The fin of our aeroplane is built as two halves that close round the tail boom. You have the right one.

Datum: boom axis at the fin's front face; y aft, z up. The halves meet on the centre plane.
- Boom: 20 mm tube, to y = 188
- Front collar: 34 mm rim, with a 23.4 mm spigot 12 mm deep
- Post: 5 × 3 mm carbon tube at y = 176. Its fitting is a 23.6 mm sleeve, y = 164 to 188, crossed by an 8.8 mm tube, z = −22 to 18
- Tail saddle on top at z = 213, covering y = 121 to 218, 19 mm wide
- Rudder: 11 mm thick, hinged at y = 220
- Servo: y = 139 to 162, z = 67 to 89, 11 mm of it in this half, its arm outward
- Two servo leads from the boom, one to the servo, one to a 4 × 10.5 mm socket at y = 156, z = 202 to 220, which stands up through the saddle

Loads: 10 N down the post, 6 N sideways at z = 110. 5,000 a year.

Most of what this half does is enclose other parts, so it is moulded in bead foam with all its seats open to the joint face.

The foam doesn't need to carry the tail. The post takes the side load: 6 × 110 = 660 N mm over a section of 10.7 mm³ gives 62 MPa. That lets the fin be hollow. Five cells leave skins of about 3 mm, and more hollows round the boom lighten the foot.

The fin is about 22 mm thick at its middle, so a servo that lies 11 mm deep in this half comes out within about 1 mm of flush. Its pocket becomes a window through the skin, and the arm swings in the open air.

Half-round channels seat the boom, collar, sleeve and post with at least 0.1 mm for glue. A 3 mm deep duct branches from the boom to the servo and up to the socket, so both leads are laid in before the halves close. The leading edge sweeps back from the foot to meet the saddle.

The part in build123d (millimetres):

```python
"""Right fin half."""

import math
from functools import cache
from typing import NamedTuple
from build123d import *

FOAM_DRAFT = 2
GLUE = 0.1  # room for glue round what is let into the foam
TAIL_SKIN = 3.1
BOOM_Z = 52
BOOM_D = 20
BOOM_REAR = 900
FIN_AT = (0, 712, BOOM_Z)
FIN_ROWS = [(4, 4, 19), (16, 10, 17.5), (28, 26, 14), (42, 39, 11.5), (64, 53, 11), (108, 78, 11), (148, 99, 10), (186, 116, 9.5), (213, 121, 9.5)]
FOOT_ROWS = [(0, 17, 17), (22, 21, 21.5), (50, 22, 23), (90, 20.5, 21.5), (153, 17, 18.5), (188, 14.8, 17), (218, 7, 15)]  # y, half width, half height
RUDDER_Y, RUDDER_THICK, TAIL_SLOPE = 220, 11, 0.085
RUDDER_HORN_Z = 100
POST_D = 5
POST_Y = 176
FIN_DUCT = [(93, 5), (107, 5), (110, 38), (126, 64), (142, 70), (142, 78), (127, 78), (128, 120), (160, 188), (160, 203), (152, 203), (152, 190), (119, 122), (117, 70), (97, 42)]
FIN_CELLS = [
    [(36, 25), (110, 22), (170, 17), (170, 62), (62, 62)],
    [(64, 66), (130, 66), (130, 116), (93, 116)],
    [(95, 120), (170, 120), (170, 204), (131, 204)],
    [(182, 18), (215, 18), (215, 112), (182, 112)],
    [(182, 115), (215, 115), (215, 204), (182, 204)],
]  # y, z
FOOT_CELLS = [(17, 62, 16.8, 18.2), (62, 110, 18, 15.8), (114, 159, 15.6, 13.2)]  # from y, to y, and their radii
COLLAR_SPIGOT = 12
FITTING_WALL = 1.7
TEE_LONG, TEE_UP, TEE_DOWN = 24, 18, 22
SADDLE_LEAD = 156
FIN_SOCKET_Z = 210  # where the elevator's plug seats
SERVO_BODY, SERVO_CAP, SERVO_LUGS = (22, 23, 12), 4, (2, 32)  # a 12 g servo of the 23 x 12 class
ARM = 14
ARM_STAND = 4
HINGE_GAP = 1
HORN_Y = 17
HORN_HOLE = (-14, -12)
Z_STEP = 6.4
LINK = 68
SOCKET, SOCKET_DEEP = (4, 10.5, 18), 10


def tan(degrees):
    return math.tan(math.radians(degrees))


def box_points(u0, u1, v0, v1):
    return [(u0, v0), (u1, v0), (u1, v1), (u0, v1)]


def prism(plane, points, depth, draft=0, radius=0):
    """An outline on a plane, drawn out along its normal with draft."""
    corners = [Vector(p) for p in points]
    if sum(a.cross(b).Z for a, b in zip(corners, corners[1:] + corners[:1])) < 0:
        corners.reverse()
    face = Face(Wire.make_polygon(corners))
    if radius:
        face = face.fillet_2d(radius, face.vertices())
    way = Vector(0, 0, depth)
    return plane.location * (Solid.extrude_taper(face, way, draft) if draft else Solid.extrude(face, way))


def cells(skin, plane, outlines, wall):
    """Hollows drawn out from a plane with draft, that end one wall short of the skin and a little more at its nose."""
    inner = skin.translate(plane.z_dir * -wall + Vector(0, 1.2, 0))
    return [inner.intersect(prism(plane, outline, 40, FOAM_DRAFT, 3))[0] for outline in outlines]


def along(y, z):
    return Plane((0, y, z), x_dir=(1, 0, 0), z_dir=(0, 1, 0))


def eased(rows, count):
    """Rows at even steps, on curves through the given ones that never overshoot."""
    steps = [math.hypot(b[0] - a[0], max(abs(v - u) for u, v in zip(a[1:4], b[1:4]))) for a, b in zip(rows, rows[1:])]
    rates = [[(v - u) / h for u, v in zip(a, b)] for a, b, h in zip(rows, rows[1:], steps)]
    slopes = [rates[0], *([2 * p * q / (p + q) if p * q > 0 else 0 for p, q in zip(a, b)] for a, b in zip(rates, rates[1:])), rates[-1]]
    out = []
    for i in range(count):
        s, k = i * sum(steps) / (count - 1), 0
        while k < len(steps) - 1 and s > steps[k]:
            s, k = s - steps[k], k + 1
        t, h = s / steps[k], steps[k]
        out.append([(1 + 2 * t) * (1 - t) ** 2 * a + t * (1 - t) ** 2 * h * p + t * t * (3 - 2 * t) * b + t * t * (t - 1) * h * q for a, b, p, q in zip(rows[k], rows[k + 1], slopes[k], slopes[k + 1])])
    return out


def tail_section(plane, front, knee, rear, half, rear_half, slope=TAIL_SLOPE):
    """A symmetric section along the plane's y, flat from the knee aft."""
    run, knee_half = knee - front, rear_half + (rear - knee) * slope
    heel = knee_half + 0.35 * run * slope
    crown = (half - 0.06 * knee_half - 0.25 * heel - 0.25 * 0.75 * half) / 0.375
    side = [(0, front), (0.75 * half, front), (crown, front + 0.28 * run), (heel, knee - 0.35 * run), (knee_half, knee)]
    curves = [Edge.make_bezier(*(Vector(way * u, v) for u, v in side[::way])) for way in (1, -1)]
    flats = Wire.make_polygon([(knee_half, knee), (rear_half, rear), (-rear_half, rear), (-knee_half, knee)], close=False).edges()
    return plane.location * Wire([curves[0], *flats, curves[1]])


FIN_REAR, FIN_TOP = RUDDER_Y - HINGE_GAP / 2, FIN_ROWS[-1][0]


def fin_section(z, front, half, grow=0):
    return tail_section(Plane.XY.offset(z), front - grow, RUDDER_Y - 14, FIN_REAR + grow, half + grow, RUDDER_THICK / 2 + HINGE_GAP / 2 * TAIL_SLOPE + grow)


def fairing(rows, count):
    """A body of elliptic sections along y, their seam turned to the upper side."""
    wires = []
    for y, half, high in eased(rows, count):
        ring = [(half * math.sin(k * math.pi / 8 + 0.2), y, high * math.cos(k * math.pi / 8 + 0.2)) for k in range(16)]
        wires.append(Wire([Edge.make_spline(ring, periodic=True, parameters=list(range(17)))]))
    return Solid.make_loft(wires)


@cache
def fin_skin():
    return Solid.make_loft([fin_section(*row) for row in eased(FIN_ROWS, 18)]).fuse(fairing(FOOT_ROWS, 14))


class Control(NamedTuple):
    """A control surface with its servo. The frame's x is the hinge line, y points aft, and the horn hangs toward -z."""

    datum: tuple
    frame: Plane
    hand: int  # the servo's case lies toward -x (1) or +x (-1)
    thick: float  # at the hinge
    top: float  # slopes of the taped side and of the horn's side
    bottom: float
    servo_z: float
    lean: float = tan(FOAM_DRAFT)  # of the fixed side's rear face

    @property
    def place(self):
        return Pos(self.datum) * self.frame.location

    @property
    def horn(self):
        return Pos(0, HORN_Y, HORN_Y * self.bottom - self.thick) * Rot(math.degrees(math.atan(self.bottom)), 0, 0)

    @property
    def pin(self):
        return (self.horn * Pos(0, *HORN_HOLE)).position

    @property
    def eye(self):
        z = self.servo_z - ARM
        return Vector(0, self.pin.Y - math.sqrt(LINK**2 - (self.pin.Z - z) ** 2), z)

    @property
    def axle(self):
        return Pos(-self.hand * Z_STEP / 2, self.eye.Y, self.servo_z)

    @property
    def servo(self):
        return self.axle * Rot(0, 90 - 90 * self.hand, 0)

    @property
    def arm(self):
        return self.axle * Rot(0, 0, 90 - 90 * self.hand)

    @property
    def rod(self):
        rise = math.degrees(math.asin((self.pin.Z - self.eye.Z) / LINK))
        return Pos(self.eye) * Rot(rise, 0, 0) * Rot(0, 90 - 90 * self.hand, 0)

    @property
    def tape(self):
        return Rot(-math.degrees(math.atan(self.top)), 0, 0)


RUDDER = Control(FIN_AT, Plane((RUDDER_THICK / 2, RUDDER_Y, RUDDER_HORN_Z), x_dir=(0, 0, -1), z_dir=(1, 0, 0)), -1, RUDDER_THICK, TAIL_SLOPE, TAIL_SLOPE, -10.5, 0)
SERVO_TOP = -ARM_STAND - SERVO_CAP
SERVO_FOOT = SERVO_TOP - SERVO_BODY[0]
SERVO_REAR = SERVO_BODY[2] / 2
SERVO_FRONT = SERVO_REAR - SERVO_BODY[1]
SERVO_LUG_X = SERVO_TOP - 5


def servo_pocket(control, extra=0):
    """Room for the case, its lugs and the swing of the arm."""
    ear, swing, room = (SERVO_LUGS[1] - SERVO_BODY[1]) / 2, 13, 0.2 + extra
    lug = (SERVO_LUG_X - SERVO_LUGS[0] - 1 - room, SERVO_LUG_X + 1 + room)
    half = lambda y, way: [(SERVO_FOOT - room, y + way * room), (lug[0], y + way * room), (lug[0], y + way * (ear + room)), (lug[1], y + way * (ear + room)), (lug[1], y + way * room), (SERVO_TOP + 2 - extra, y + way * room)]
    rear, front = half(SERVO_REAR, 1), half(SERVO_FRONT, -1)
    arm = [(rear[-1][0], swing + extra), (6 + extra, swing + extra), (6 + extra, SERVO_FRONT - room)]
    outline = [(control.hand * x, -y) for x, y in rear + arm + front[-2::-1]]
    floor = Plane((0, 0, SERVO_BODY[2] / 2 + extra), x_dir=(1, 0, 0), z_dir=(0, 0, -1))
    return control.frame.location * control.axle * prism(floor, outline, 18, -FOAM_DRAFT)


SLEEVE_BORE = BOOM_D / 2 + 0.1
SLEEVE_R = SLEEVE_BORE + FITTING_WALL
POST_R = POST_D / 2 + 0.2 + FITTING_WALL


@cache
def fin_hollows():
    """All that is moulded into a fin half from its joint face."""
    upright = lambda y, z: Plane((0, y, z))
    return [
        Solid.make_cylinder(BOOM_D / 2 + GLUE, BOOM_REAR - FIN_AT[1] + 2, along(-1, 0)),
        Solid.make_cylinder(SLEEVE_R + GLUE, COLLAR_SPIGOT + 1 + GLUE, along(-1, 0)),
        Solid.make_cylinder(SLEEVE_R + GLUE, TEE_LONG + 4, along(POST_Y - TEE_LONG / 2 - 2, 0)),
        Solid.make_cylinder(POST_R + GLUE, TEE_UP + TEE_DOWN + GLUE, upright(POST_Y, -TEE_DOWN)),
        Solid.make_cylinder(POST_D / 2 + GLUE, FIN_TOP + 1, upright(POST_Y, 0)),
        prism(upright(SADDLE_LEAD, FIN_SOCKET_Z + SOCKET_DEEP - SOCKET[2]), box_points(-SOCKET[0] / 2 - GLUE, SOCKET[0] / 2 + GLUE, -SOCKET[1] / 2 - GLUE, SOCKET[1] / 2 + GLUE), SOCKET[2]),
        prism(Plane.YZ.offset(-3), FIN_DUCT, 6),
        *(Solid.make_cone(r0, r1, y1 - y0, along(y0, 0)) for y0, y1, r0, r1 in FOOT_CELLS),
        *(cell.fuse(cell.mirror(Plane.YZ)) for cell in cells(fin_skin(), Plane.YZ, FIN_CELLS, TAIL_SKIN)),
    ]


@cache
def fin_core():
    with BuildPart() as part:
        add(fin_skin())
        add(fin_hollows(), mode=Mode.SUBTRACT)
        add(servo_pocket(RUDDER), mode=Mode.SUBTRACT)
    return part.part


with BuildPart() as part:
    add(fin_core())
    split(bisect_by=Plane.YZ, keep=Keep.BOTTOM)

result = part.part
```
